Owners lift a pool robot, full of water, by an arched handle that pulls with 250 N; this is its front half. All positions count from the middle of the pivot axis. The rear half meets it in the upright plane through that axis, sends 2.9 mm screws forward at 181 mm out, 94 up, and at 40 out, 206 up, and receives them at 177 out, 15 up, on both sides. Its gate mark is at the top middle. Each pivot pin has a rectangular head, 13 mm deep, from 162.5 to 187 mm out and from 10.5 below to 7 above the axis. It turns in a bump on the robot's body, whose flat face stands 162 mm out. Foam floats fill the corners, from 104 mm out and 178 up, under separate corner caps. Sun and chlorine are constant. Make 20,000 a year.

A hollow handle gives the floats a home, and ASA stands the sun. I mould this half as an open shell, 2.5 mm thick, drawn forward, with 4° of draft on its sides.

Each half carries 125 N at the grip. Over the 327 mm between the barrels' end walls, which hang on the pins, that is 10,200 N mm at most. The grip is 28 mm high and 18 mm deep in this half; hollow, it has a section modulus of about 1,000 mm³, so the stress is about 10 MPa, well within ASA.

The legs are slim and the corners deep, where the floats lie. At each foot a barrel is notched round half the pin's head. There 62 N bears on 2.5 × 6.5 mm, about 4 MPa, and a rib behind it holds the pin's far end.

Four bosses, 6.4 mm across, take the rear half's screws. Two sunk seats at the feet take the heads of those that go the other way. A notch 0.5 mm deep at the top clears the rear half's gate.

The model, in CadQuery:

```python
"""Handle front. The seam is y = 0, forward is -y, and the pivot axis lies at z = 246."""

import math
import cadquery as cq

DRAFT = 1
FINE_DRAFT = 0.6  # bores, ribs and deep walls
SMALL_PILOT, SMALL_CLEAR, SMALL_BOSS_D = 2.3, 3.2, 6.4  # for 2.9 thread-forming screws
PIVOT_Z = 246
PIVOT_X = 162
HANDLE_OUT = [(189, 220), (198, 322, 60), (207, 380, 80), (206, 453, 24), (105, 466, 500)]
HANDLE_IN = [(165, 215), (165, 325, 80), (159, 386, 80), (151, 417, 14), (98, 422, 20), (60, 438, 25)]
HANDLE_SIDE = [(15.5, 230.5, 15), (17, 325, 30), (39, 386, 25), (39, 480)]  # (depth, z)
HANDLE_GRIP = [(140, 39), (104, 39, 20), (58, 18, 25)]  # (x, depth)
HANDLE_LINE = [(179, 220), (186, 322, 60), (191, 380, 80), (190, 442, 12), (105, 455, 500)]
HANDLE_WALL, HANDLE_DRAFT, HANDLE_EDGE_R = 2.5, 4, 6
HANDLE_CAP = [(0, 109, 2), (28, 136, 40), (30, 190, 200), (27, 243, 30), (0, 268, 8)]  # half, seen along the corner's diagonal
LEG_SCREW = (177, 261)
HANDLE_SCREWS = [(181, 340), (40, 452)]  # from behind
GATE_RELIEF, RELIEF_DEPTH = (-5, 5, 456, 480), 0.5  # ahead of the seam, for the rear half's gate
PIN_HEAD = [(-6.5, -10.5), (6.5, -10.5), (6.5, 7), (-6.5, 7)]
PIN_END, PIVOT_PLAY = 187, 0.5
BARREL_R, BARREL_END = 14.8, 182  # the barrel that grows inward out of the handle's leg, toward the bump on the robot's body
LEG_FACET = [(165, -9.5, PIVOT_Z), (180, -13.6, PIVOT_Z), (165, -15.6, 322)]  # three points of the leg's face above it
SIDE, FRONT, PLAN = cq.Plane.named("YZ"), cq.Plane.named("XZ"), cq.Plane.named("XY")  # their normals: +x, -y, +z


def slope(degrees):
    return math.tan(math.radians(degrees))


def both(half):
    """A symmetric outline from its half."""
    return half + [(-u, *rest) for u, *rest in reversed(half) if u]


def rect(u0, u1, v0, v1):
    return [(u0, v0), (u1, v0), (u1, v1), (u0, v1)]


def outline(plane, corners, level=0, grow=0):
    """A closed wire through corners (u, v) or (u, v, radius), moved outward by grow."""
    points = [cq.Vector(c[0], c[1], 0) for c in corners]
    hand = math.copysign(1, sum(points[i - 1].cross(p).z for i, p in enumerate(points)))
    bends = []
    for i, p in enumerate(points):
        a, b = (p - points[i - 1]).normalized(), (points[(i + 1) % len(points)] - p).normalized()
        turn = math.atan2(a.cross(b).z, a.dot(b))
        p = p + cq.Vector(a.y + b.y, -a.x - b.x, 0) * (hand * grow / (1 + a.dot(b)))
        r = max(corners[i][2] + grow * math.copysign(1, turn * hand), 0.3) if len(corners[i]) > 2 else 0
        reach = r * math.tan(abs(turn) / 2)
        bends.append((p - a * reach, p + (b - a).normalized() * (r / math.cos(turn / 2) - r) if r else None, p + b * reach))
    wire = cq.Workplane(plane).workplane(offset=level).moveTo(bends[-1][2].x, bends[-1][2].y)
    for start, middle, end in bends:
        wire = wire.lineTo(start.x, start.y)
        if middle is not None:
            wire = wire.threePointArc((middle.x, middle.y), (end.x, end.y))
    return wire.close()


def prism(plane, corners, start, end, draft=0, grow=0):
    """An outline carried from start to end along the plane's normal; draft narrows it on the way."""
    foot = outline(plane, corners, start, grow)
    if draft:
        top = outline(plane, corners, end, grow - abs(end - start) * slope(draft))
        return cq.Workplane(obj=cq.Solid.makeLoft([foot.val(), top.val()], True))
    return foot.extrude(end - start)


def post(plane, at, d, start, end, draft=FINE_DRAFT):
    """A boss or hole of diameter d at start; draft narrows it toward end."""
    height = end - start
    if draft:
        solid = cq.Solid.makeCone(d / 2, d / 2 - height * slope(draft), height)
    else:
        solid = cq.Solid.makeCylinder(d / 2, height)
    return cq.Workplane(obj=solid.moved(cq.Location(plane) * cq.Location(cq.Vector(*at, start))))


def border(solid, chosen):
    """The edges round those faces whose normal is chosen."""
    edges = [e for f in solid.Faces() if chosen(f.normalAt()) for e in f.Edges()]
    return [e for e in edges if sum(e.isSame(other) for other in edges) == 1]


def pair(shape):
    return shape.mirror("YZ", union=True)


def handle_arch(corners, grow, lean=HANDLE_DRAFT):
    return prism(FRONT, both(corners), 0, 50, lean, grow)


def handle_depth(depth):
    """The handle's thickness: slim legs, full corners, a slim grip."""
    waist = both(HANDLE_GRIP)
    grip = prism(PLAN, waist + [(x, -d, *r) for x, d, *r in reversed(waist)], 405, 480, grow=-depth)
    return grip.union(pair(prism(SIDE, both(HANDLE_SIDE), HANDLE_GRIP[0][0] - 10, 220, grow=-depth)))


def leg_facets(depth=0):
    """What the legs lose inside their rims, round the barrels and fading upward."""
    a, b, c = (cq.Vector(*p) for p in LEG_FACET)
    face = prism(cq.Plane(a, b - a, (b - a).cross(c - a)), rect(-20, 40, -40, 76), -depth, 30)
    return pair(
        face.union(prism(PLAN, rect(150, 195, -30, 1), 215, PIVOT_Z + depth, FINE_DRAFT))
        .intersect(prism(FRONT, both(HANDLE_LINE), -2, 40, -DRAFT, depth - 1))
    )


def handle_half(depth=0):
    """The front half of the handle at a depth under its skin."""
    solid = (
        handle_arch(HANDLE_OUT, -depth)
        .cut(handle_arch(HANDLE_IN, depth, -HANDLE_DRAFT))
        .intersect(handle_depth(depth))
        .solids()
        .val()
    )
    rim = border(solid, lambda n: abs(n.y + math.sin(math.radians(HANDLE_DRAFT))) < 0.002)
    rounded = solid.fillet(HANDLE_EDGE_R - 0.6 * depth, [e for e in rim if e.Center().y < -0.01])
    return cq.Workplane(obj=rounded).cut(leg_facets(depth))


DIAGONAL = cq.Plane((0, 0, 0), (0, 1, 0), (1, 0, 1))  # a cap is drawn from its mould this way


def cap_outline(grow):
    return prism(DIAGONAL, both(HANDLE_CAP), 372, 480, DRAFT, grow + 1)


def handle_line():
    """The groove that sets off the handle's rim."""
    return (
        prism(FRONT, both(HANDLE_LINE), 5, 50)
        .cut(prism(FRONT, both(HANDLE_LINE), 4, 51, grow=-2))
        .cut(handle_depth(0.9))
        .intersect(prism(FRONT, rect(-220, 220, PIVOT_Z + 12, 480), 0, 55))
    )


def barrel(depth=0):
    """The front half of the barrel at the foot of a leg, at a depth under its skin."""
    start = PIVOT_X + PIVOT_PLAY + depth
    return post(SIDE, (0, PIVOT_Z), 2 * (BARREL_R - depth), start - 1, BARREL_END + depth + 1, 0).intersect(
        prism(FRONT, rect(start, BARREL_END + depth, 200, 290), 0, 20, FINE_DRAFT)
    )


def handle_wall():
    return (
        handle_half()
        .union(pair(barrel()))
        .cut(handle_half(HANDLE_WALL))
        .cut(pair(barrel(HANDLE_WALL)))
        .cut(handle_line())
    )


seats = [LEG_SCREW]
bosses = HANDLE_SCREWS

shell = handle_wall()

inside = [post(FRONT, at, 11, 0, 45, -DRAFT) for at in seats]
inside += [post(FRONT, at, SMALL_BOSS_D, 0, 45, -FINE_DRAFT) for at in bosses]
for piece in inside:
    shell = shell.union(pair(piece.intersect(handle_depth(HANDLE_WALL / 2)).cut(leg_facets(HANDLE_WALL / 2))))

# holds the pin's far end
rib = prism(FRONT, rect(PIN_END - 6, PIN_END - 4, 225, PIVOT_Z + 6), 0, 20, -FINE_DRAFT)
shell = shell.union(pair(rib.intersect(barrel(HANDLE_WALL / 2))))

holes = [
    post(FRONT, at, 6.6, HANDLE_WALL, 50, -DRAFT).union(post(FRONT, at, SMALL_CLEAR, 0, 3, 0))
    for at in seats
]
holes += [
    post(FRONT, at, SMALL_PILOT, 0, 45)
    .intersect(handle_depth(HANDLE_WALL - 0.2))
    .cut(leg_facets(HANDLE_WALL - 0.2))
    for at in bosses
]
for hole in holes:
    shell = shell.cut(pair(hole))
shell = shell.cut(prism(FRONT, rect(*GATE_RELIEF), 0, RELIEF_DEPTH, 2))

# Openings in the seam for the pivot pins and for the caps.
pin = prism(SIDE, [(y, PIVOT_Z + z) for y, z in PIN_HEAD], PIVOT_X - 1, PIN_END + 0.3, grow=0.1)
cap = cap_outline(0.3).cut(handle_arch(HANDLE_OUT, -HANDLE_WALL - 0.6))
shell = shell.cut(pair(pin)).cut(pair(cap))

result = shell
```
